We need a shelf on the front rail (60 mm wide) of a field robot, to carry a full 8 kg fuel tank on two posts, an 8 kg control box and the silencer. In mm forward of the rail's front face and left of the centreline, the 40 mm square posts stand at (-25, 72.5) and (-25, -182.5); the box is held by M6 screws from above at 20 and 75 forward, 226 and 454 left, and its cable glands hang down from 63 forward onwards, between 245 and 435 left. The exhaust, 28 mm in bore, passes at (40, -425) between a flange above and one below, with M8 bolts 33 mm to its left and right; the deck ends at -52, corner plates begin 540 mm either side of the centreline, and 12 a year are made for outdoor use.

Everything here stands on one level, so a single flat plate does it: S235, laser-cut, 955 x 145 mm, welded to the rail. It starts 2 mm in front of the deck, covers 50 mm of the rail and ends 20 mm beyond the front box screws.

The load hardly matters. The box's 80 N acts about 46 mm ahead of the rail, which is 3.7 N m. The thickness of 6 mm comes from the M6 threads, which get one diameter of length without nuts underneath.

A notch in the front edge, 200 mm wide and 39 mm deep, lets the glands through with 7 mm to spare behind them, and leaves them open to a spanner from below. The exhaust hole is 28 mm, like the pipe's bore, so the flanges seal on the plate around it; the bolt holes are 9 mm. The edges get a ground chamfer of 0.4 mm, because hands reach here.

CAD program (build123d, mm):

```python
"""Front shelf. x runs forward from the robot's middle, so the rail's front face is at x = 800; y runs left from the centreline and z up from the rail's top."""

from build123d import *

SHELF_T, SHELF_BACK, SHELF_FRONT, SHELF_RIGHT, SHELF_LEFT = 6, 750, 895, -485, 470
EDGE_BREAK = 0.4  # chamfer on the cut edges that a hand meets, where a piece is too large to tumble
CLEAR = {3: 3.4, 4: 4.5, 5: 5.5, 6: 6.6, 8: 9, 10: 11}
SILENCER_X = 840
SILENCER_Y = -425
PIPE_D = 32
PIPE_WALL = 2
FLANGE_BOLTS = 66
CONTROL_X = 770
CONTROL_Y = 340
FOOT_US, FOOT_DS = (-114, 114), (50, 105)  # screws into the shelf
OUTLET_NOTCH = (200, 86)
CUT = Mode.SUBTRACT


def rod(d, z0, z1, at=((0, 0),), on=Plane.XY, mode=Mode.ADD):
    with Locations(*[on.location * Pos(x, y, (z0 + z1) / 2) for x, y in at]):
        Cylinder(d / 2, abs(z1 - z0), mode=mode)


def bore(d, z0, z1, at=((0, 0),), on=Plane.XY):
    rod(d, z0, z1, at, on, CUT)


def pad(w, h, r, z0, z1, at=((0, 0),), on=Plane.XY, mode=Mode.ADD):
    """A rectangle with round corners, extruded."""
    with BuildSketch(on.offset(z0)) as outline:
        with Locations(*at):
            RectangleRounded(w, h, r)
    extrude(outline.sketch, amount=z1 - z0, dir=on.z_dir, mode=mode)


def break_edges(ends, inner=False):
    """Chamfers the outlines of these faces; inner: also their openings, such as a tube's bore."""
    chamfer([edge for face in ends for edge in (face if inner else face.outer_wire()).edges()], EDGE_BREAK)


with BuildPart() as p:
    pad(SHELF_FRONT - SHELF_BACK, SHELF_LEFT - SHELF_RIGHT, 3, 0, SHELF_T, [((SHELF_FRONT + SHELF_BACK) / 2, (SHELF_LEFT + SHELF_RIGHT) / 2)])
    pad(2 * (SHELF_FRONT - CONTROL_X - OUTLET_NOTCH[1]), OUTLET_NOTCH[0], 6, 0, SHELF_T, [(SHELF_FRONT, CONTROL_Y)], mode=CUT)
    bore(PIPE_D - 2 * PIPE_WALL, 0, SHELF_T, [(SILENCER_X, SILENCER_Y)])
    bore(CLEAR[8], 0, SHELF_T, [(SILENCER_X, SILENCER_Y + k * FLANGE_BOLTS / 2) for k in (1, -1)])
    bore(6, 0, SHELF_T, [(CONTROL_X + d, CONTROL_Y + u) for u in FOOT_US for d in FOOT_DS])  # M6
    break_edges(p.faces().filter_by(Plane.XY))

result = p.part
```
